A hand-held tube clamp has two parallel steel plates with a sliding jaw between them. This block joins the plates at the nose and carries the screw that drives the jaw.

Datum: the common axis of one 7.3 mm hole in each plate.

- The plates are 3 mm thick and must be held 18.2 mm apart.
- The clamp screw is M10 x 1.25. It runs lengthwise, midway between the plates, and crosses the datum axis.
- The screw pushes with up to 4 kN, and the block passes the reaction to both plates.
- The opening jaw stops against a flat face 6 mm behind the datum. The part that meets it is 15 mm wide and 10 mm high.
- The plates are 21 mm wide at the datum and taper to a round nose 9.5 mm in front. Stay within 1 mm of that outline.
- Nothing may stand more than 2 mm outside the plates.
- 10,000 a year, for damp and oily use.

The screw crosses the hole axis, so a pin right through both plates is impossible. The block instead grows a 7 mm spigot on each side. Each carries 2 kN over 38.5 mm² at its root, or 52 MPa in shear.

The spigot ends are drilled 4.5 mm hollow and rolled over the plates into heads 8.4 mm across and 1.5 mm high. The drilling stops inside the plate's thickness, so the loaded root stays solid.

The body is 18.2 mm high and sets the plate spacing. It is 13 mm long, which gives the M10 thread 1.3 diameters. In plan it has six sides, 22 mm wide at the rear and 11.5 mm at the front, to follow the nose.

Spigots and tapered body in one piece suit investment casting, here in 16MnCr5. The thread and spigot bores are machined, and the thread's front mouth is countersunk to start the screw. The block is blackened.

CAD program (FreeCAD, mm):

```python
"""Nut block."""

import FreeCAD as App
import Part
from FreeCAD import Vector
from math import radians, tan

PLATE_T = 3
NUT_X, NUT_FRONT, NUT_CORNER, NUT_REAR, NUT_W, NUT_FACE_W = -57.5, -64.5, -57, -51.5, 22, 11.5
SPIGOT_D, SPIGOT_BORE, SPIGOT_DEPTH = 7, 4.5, 3  # hollow ends of the nut block, rolled over the plates
SET_D, SET_H = 8.4, 1.5  # the heads that are set over the plates
JAW_T, SPACER_T, PAIRS = 1.1, 1.5, 7  # seven pairs of steel leaves, one of each thickness, fill the 18.2 mm between the plates
CLAMP_D = 10
THREAD_LEAD = 0.3  # the front mouth of the tapped hole is countersunk so far past the thread
PAIR_T = JAW_T + SPACER_T
GAP = PAIRS * PAIR_T
PLATE_FACE = GAP / 2 + PLATE_T
DRILL_POINT = tan(radians(31)) / 2


def both_sides(half):
    """An outline of corners (x, y), from its half on +y."""
    return half + [(x, -y) for x, y in reversed(half) if y]


NUT = both_sides([(NUT_REAR, NUT_W / 2), (NUT_CORNER, NUT_W / 2), (NUT_FRONT, NUT_FACE_W / 2)])

spigot, bore, top = SPIGOT_D / 2, SPIGOT_BORE / 2, PLATE_FACE + SET_H

profile = [Vector(x, 0, z) for x, z in [
    (0, 0), (spigot, 0), (spigot, PLATE_FACE), (SET_D / 2, PLATE_FACE), (SET_D / 2, top), (bore, top),
    (bore, top - SPIGOT_DEPTH), (0, top - SPIGOT_DEPTH - SPIGOT_BORE * DRILL_POINT)]]
end = Part.Face(Part.makePolygon(profile + profile[:1])).revolve(Vector(0, 0, 0), Vector(0, 0, 1), 360)
for radius, rounding in [(SET_D / 2, 0.8), (bore, 0.4)]:
    rim = [e for e in end.Edges
           if isinstance(e.Curve, Part.Circle)
           and abs(e.Curve.Radius - radius) < 1e-6
           and abs(e.Curve.Center.z - top) < 1e-6]
    end = end.makeFillet(rounding, rim)

outline = [Vector(x - NUT_X, y, -GAP / 2) for x, y in NUT]
block = Part.Face(Part.makePolygon(outline + outline[:1])).extrude(Vector(0, 0, GAP))
block = block.makeFillet(0.8, [e for e in block.Edges if e.BoundBox.ZLength > GAP / 2])
block = block.fuse(end).fuse(end.mirror(Vector(0, 0, 0), Vector(0, 0, 1)))

front = Vector(NUT_FRONT - NUT_X, 0, 0)
mouth = CLAMP_D / 2 + THREAD_LEAD
block = block.cut(Part.makeCylinder(CLAMP_D / 2, NUT_REAR - NUT_FRONT + 1, front, Vector(1, 0, 0)))
block = block.cut(Part.makeCone(mouth, 0, mouth, front, Vector(1, 0, 0)))

result = block.removeSplitter()
Part.show(result)
```
